One half of a toy car's cross-shaped left rear axle; 2,000 a year. All positions are along the axle from the wheel's middle plane, inward negative.

The other half is a 3 mm strip at right angles to yours, slotted from its inner end to −40. A fixed 3 mm bearing plate stands at −13.7 to −10.7. The journal inside it and the thrust disc just inboard, each 3 mm thick, have cross holes for 13 mm; allow 0.4 mm of end play in all. Outside the bearing come a thrust disc, spacer layers, the wheel and a split retaining washer, 15 mm of stack in total. They pass over 12 mm, except the washer, which closes to 11.

At −82.5 to −76.5 two coupling discs surround a 5.4 mm motor shaft, with radial slots from 4.5 to 8.5 mm radius. The torque is 0.155 N m, and the wheel may carry 50 N. The parts go on by hand, without glue.

Laser-cut 3 mm plywood lets one outline set every axial position. The strip is 92 mm long. It is 17 mm wide inboard, 13 mm in the bearing and 11 mm under the wheel. The shoulder at −16.9 stops the inner thrust disc and the step at −10.5 stops the outer one, which gives the 0.4 mm of play.

A slot from −40 to the outer tip lets the strips cross. It widens to 4 mm near the end, so the two prongs can close while the washer passes their 0.3 mm barbs. The barbs catch at +5, leaving 0.5 mm for thickness errors in five layers.

Inboard, two prongs straddle the shaft. Across both strips, each prong takes 155/(4 × 6.5) = 6 N.

The weak place is the step. If the slotted limbs bend separately, 50 N gives 50 × 10.5/16.4 = 32 N/mm², so this needs a load test.

CAD program (FreeCAD, mm):

```python
"""Long barbed strip."""

import FreeCAD as App
import Part
from FreeCAD import Vector

PLY = 3                     # sanded sheets, sorted to 0.1 either way; each batch is measured, and its slots are set on a test comb
GRIP = 0.1                  # a slot is so much smaller than its tab
FLOAT = 0.2                 # end play at each of two thrust faces
LEAD = 0.5                  # lead-in on tabs
SIDES = (-1, 1)             # left, right
TRACK = 146
CROSS = 11
HUB_BARB = 0.3
CROSS_SEAT = 13                                 # their width in the bearing; the step down sets its end play
HUB_TIP, HUB_PLAY = 9.5, 0.5                    # from the wheel's middle plane; behind the barbs, for five plies
PRONG_FREE, PRONG_GAP = 17, 4
REAR_LAP = -20
FORK = (4.5, 8.5)
SHAFT_END_GAP = 1
SHAFT_L = 37
DRIVE_Y = 23
KINGPIN_Y = 45
BEARING_Y = 14.3
BEARING_W = KINGPIN_Y + BEARING_Y - TRACK / 2   # w counts outward from a wheel's middle plane
SHOULDER_W = BEARING_W - FLOAT - PLY            # where the inner thrust disc stops
STEP_W = BEARING_W + PLY + FLOAT                # and the outer one
THROAT_Y = [DRIVE_Y + s * (SHAFT_L / 2 + SHAFT_END_GAP) for s in SIDES]     # of the half axles' forks
THROAT_W = [s * y - TRACK / 2 for s, y in zip(SIDES, THROAT_Y)]


def both(half):
    """A half outline and its mirror image, in which y changes sign."""
    return [Vector(u, v, 0) for u, v in half] + [Vector(u, -v, 0) for u, v in reversed(half)]


def fork_root(throat):
    """Two prongs that stand in the coupling discs, on either side of the motor's shaft."""
    tip = throat - 2 * PLY
    return [(throat, FORK[0]), (tip + LEAD, FORK[0]), (tip, FORK[0] + LEAD), (tip, FORK[1] - LEAD), (tip + LEAD, FORK[1]), (SHOULDER_W, FORK[1])]


root = fork_root(THROAT_W[0])
lap = 2 * REAR_LAP

half, catch, gap = CROSS / 2, 1.5 * PLY + HUB_PLAY, (PLY - GRIP) / 2
seat = [(SHOULDER_W, CROSS_SEAT / 2), (STEP_W, CROSS_SEAT / 2), (STEP_W, half)]
barb = [(catch, half), (catch, half + HUB_BARB), (catch + LEAD, half + HUB_BARB)]
slot = [(HUB_TIP, PRONG_GAP / 2), (HUB_TIP - PRONG_FREE, PRONG_GAP / 2), (HUB_TIP - PRONG_FREE - 1, gap), (lap, gap)]

inner = both(slot)
outer = both([*reversed([*root, *seat, *barb])])
upper, lower = both([(HUB_TIP - 1.8, half - 1)])
outline = Part.Wire([
    *Part.makePolygon(inner).Edges,
    Part.Arc(inner[-1], lower, outer[-1]).toShape(),
    *Part.makePolygon(outer[::-1]).Edges,
    Part.Arc(outer[0], upper, inner[0]).toShape(),
])
result = Part.Face(outline).extrude(Vector(0, 0, PLY))
Part.show(result)
```
